- Carries 63 A from a fuse's screw cap to a cable terminal, with little heat. 300,000 a year.
- Datum: the cap's axis, and the plastic seat at Z = 0 with Z toward the cap.
- Cap: E18 thread, 18.5 major, 16.8 minor, pitch 3. The mating thread's crest may lie between Z = -0.5 and 4.5. The cap pulls forward with 250 N.
- Seat: two 2.9 mm screws at radius 15, at 28 and 208 degrees from X. Inside radius 11 the plastic is open down to Z = -1.2 or deeper, which leaves room for the thread.
- Terminal: a steel cage, 8.4 wide inside with 1 mm corner radii, 9 long in X, centred at X = 13.5, Y = 18. It slides on from +X and squeezes the cable from behind against a face at Z = -10 with 3 kN, while a screw bears on the front.
- An insulating wall stands 11.6 from the axis, square to the -30 degree direction. One in three is mounted turned by 180 degrees, so the wall may be on either side.

Thread, fixing and terminal tongue can all come from one nickel-plated brass strip, which saves a joint and its heat. A progressive die blanks 2.5 mm C260 and forms the thread round a mandrel.

The thread is a single turn, 17.2 across its crest, so it catches the cap by 0.65 mm. Its ends lie 2.9 mm apart in height, and a 2.6 mm slit separates them. A lobe outside the slit keeps the ring closed, so both arms carry current. Both sides are cut flat at 11.5 mm to clear the wall either way round, which leaves about 6 mm² in each arm.

The neck has 6.7 x 2.5 = 17 mm². The tail, 8 x 2.5 = 20 mm², steps back 10 mm with 2 mm inner bend radii. Its rear edges are rounded 0.8 to nest in the cage's corners. Three 0.3 mm grooves grip the cable, and a bevelled end leads the cage on.

CAD program (CadQuery, mm):

```python
"""Contact."""

from math import hypot, radians, sin
import cadquery as cq

WIDTH = 36
PLAY = 0.2
CORNER = 1
SLACK = 0.3  # carries the thread's root into the ring, so that the two fuse
PITCH = 60
CONTACT_T = 2.5
RING_R = 12.3
RING_FLAT = 11.5  # straight sides leave room for the insulating wall
THREAD_R, THREAD_PITCH, THREAD_ARC, CREST, FLANK_R, ROOT_R = 8.6, 3, 350, 0.5, 9.8, 11
FLANK = [(THREAD_R, CREST / 2, 1), (FLANK_R, CONTACT_T / 2, 0.75), (ROOT_R, CONTACT_T / 2, 0), (ROOT_R + SLACK, CONTACT_T / 2, 0)]
SLANT = 30  # the insulating wall and the flats are square to a line this far clockwise from X
SLIT_ANGLE, SLIT_W, SLIT_END, LOBE_R = -45 - SLANT, 2.6, 11.5, 5
FIX_ANGLE, FIX_R, FIX_HOLE, EAR_R = 58 - SLANT, 15, 3.1, 3.7
TAIL_W, TAIL_DROP, TAIL_BEND, RELIEF_R = 8, 10, 2, 0.8  # 20 mm2 for 63 A
SERRATION, SERRATION_PITCH = 0.3, 2
CAGE_L = 9
CAGE_BEND = 1
CAGE_IN_W = TAIL_W + 2 * PLAY
CAGE_X = 13.5
CAGE_Y = 18
LEG_X, TAIL_END = CAGE_X - CAGE_L / 2 - TAIL_BEND / 2 - CONTACT_T, CAGE_X + CAGE_L / 2


def thread_turn(section):
    """One right-hand turn that opens at the slit. Each corner of the section: radius, height, share of the lead."""
    rise = THREAD_PITCH * THREAD_ARC / 360
    rails = []
    for r, z, share in section:
        if share:
            rail = cq.Wire.makeHelix(share * THREAD_PITCH, share * rise, r).Edges()[0]
        else:
            rail = cq.Edge.makeCircle(r, cq.Vector(0, 0, 0), cq.Vector(0, 0, 1), 0, THREAD_ARC)
        rails.append(rail.moved(cq.Location(cq.Vector(0, 0, z - share * rise / 2))))
    flanks = [cq.Face.makeRuledSurface(a, b) for a, b in zip(rails, rails[1:] + rails[:1])]
    ends = [
        cq.Face.makeFromWires(cq.Wire.makePolygon(points, close=True))
        for points in ([rail.startPoint() for rail in rails], [rail.endPoint() for rail in rails])
    ]
    turn = cq.Solid.makeSolid(cq.Shell.makeShell(flanks + ends))
    return cq.Workplane(obj=turn).rotate((0, 0, 0), (0, 0, 1), SLIT_ANGLE + 180 - THREAD_ARC / 2)


def contact_outline():
    """The ring with its two ears, the lobe that bridges the slit, and the neck up to the tail."""
    low, high, bend = CAGE_Y - TAIL_W / 2, CAGE_Y + TAIL_W / 2, LEG_X - TAIL_BEND
    y = RING_FLAT * sin(radians(SLANT))
    ear_plane = cq.Workplane().transformed(rotate=(0, 0, FIX_ANGLE))
    ears = ear_plane.slot2D(2 * FIX_R + 2 * EAR_R, 2 * EAR_R).extrude(CONTACT_T)
    lobe = (
        cq.Workplane()
        .transformed(rotate=(0, 0, SLIT_ANGLE))
        .moveTo(SLIT_END, 0)
        .circle(LOBE_R)
        .extrude(CONTACT_T)
    )
    neck = (
        cq.Workplane()
        .polyline([(-WIDTH, y), (bend - CORNER, y), (bend - CORNER, low), (bend, low), (bend, high), (-WIDTH, high)])
        .close()
        .extrude(CONTACT_T)
    )
    sides = (
        cq.Workplane()
        .transformed(rotate=(0, 0, -SLANT))
        .rect(2 * RING_FLAT, PITCH)
        .extrude(CONTACT_T)
    )

    def is_corner(edge):
        c = edge.Center()
        on_ring = abs(c.y - y) > PLAY and abs(hypot(c.x, c.y) - RING_R) < PLAY
        return on_ring or hypot(c.x - (bend - CORNER), c.y - low) < PLAY

    return (
        ear_plane.circle(RING_R)
        .extrude(CONTACT_T)
        .union(ears)
        .union(lobe)
        .union(neck)
        .edges("|Z")
        .filter(is_corner)
        .fillet(RELIEF_R)
        .intersect(sides)
    )


def tail_profile():
    """The tail steps back into the cage"""
    start, end = LEG_X - TAIL_BEND, LEG_X + CONTACT_T + TAIL_BEND
    top, bottom = -TAIL_BEND, CONTACT_T + TAIL_BEND - TAIL_DROP
    return (
        cq.Workplane("XZ", origin=(0, CAGE_Y, 0))
        .moveTo(CORNER, 0)
        .lineTo(start, 0)
        .tangentArcPoint((LEG_X, top), relative=False)
        .lineTo(LEG_X, bottom)
        .tangentArcPoint((end, -TAIL_DROP), relative=False)
        .lineTo(TAIL_END, -TAIL_DROP)
        .lineTo(TAIL_END, CONTACT_T - TAIL_DROP)
        .lineTo(end, CONTACT_T - TAIL_DROP)
        .tangentArcPoint((LEG_X + CONTACT_T, bottom), relative=False)
        .lineTo(LEG_X + CONTACT_T, top)
        .tangentArcPoint((start, CONTACT_T), relative=False)
        .lineTo(CORNER, CONTACT_T)
        .close()
    )


def tail_coining():
    """What the die presses out of the tail's clamping face: round edges that nest in the cage, serrations and a lead-in"""
    face = cq.Workplane(origin=(LEG_X, CAGE_Y, -TAIL_DROP))
    rounded = (
        face.box(TAIL_END - LEG_X, TAIL_W, CONTACT_T, centered=(False, True, False))
        .edges("|X")
        .fillet(CAGE_BEND - PLAY)
    )
    coined = face.box(TAIL_END - LEG_X, CAGE_IN_W, CAGE_BEND - PLAY, centered=(False, True, False)).cut(rounded)
    grooves = cq.Workplane("XZ", origin=(0, CAGE_Y, 0))
    for x, deep in [*((CAGE_X + i * SERRATION_PITCH, SERRATION) for i in (-1, 0, 1)), (TAIL_END, CORNER)]:
        grooves = grooves.polyline([(x - deep, -TAIL_DROP), (x + deep, -TAIL_DROP), (x, deep - TAIL_DROP)]).close()
    return coined.union(grooves.extrude(CAGE_IN_W / 2, both=True))


mid = CONTACT_T / 2
openings = (
    cq.Workplane()
    .circle(ROOT_R + PLAY)
    .polarArray(FIX_R, FIX_ANGLE, 360, 2)
    .circle(FIX_HOLE / 2)
    .extrude(CONTACT_T)
)
thread = thread_turn([(r, mid - z, k) for r, z, k in FLANK] + [(r, mid + z, k) for r, z, k in FLANK[::-1]])
slit = (
    cq.Workplane()
    .transformed(rotate=(0, 0, SLIT_ANGLE))
    .moveTo(SLIT_END / 2, 0)
    .slot2D(SLIT_END + SLIT_W, SLIT_W)
    .extrude(2 * THREAD_PITCH, both=True)
)
contact = (
    contact_outline()
    .cut(openings)
    .union(thread)
    .cut(slit)
    .union(tail_profile().extrude(TAIL_W / 2, both=True))
    .edges("|Z")
    .edges(">X")
    .fillet(CORNER)
    .cut(tail_coining())
)

result = contact
```
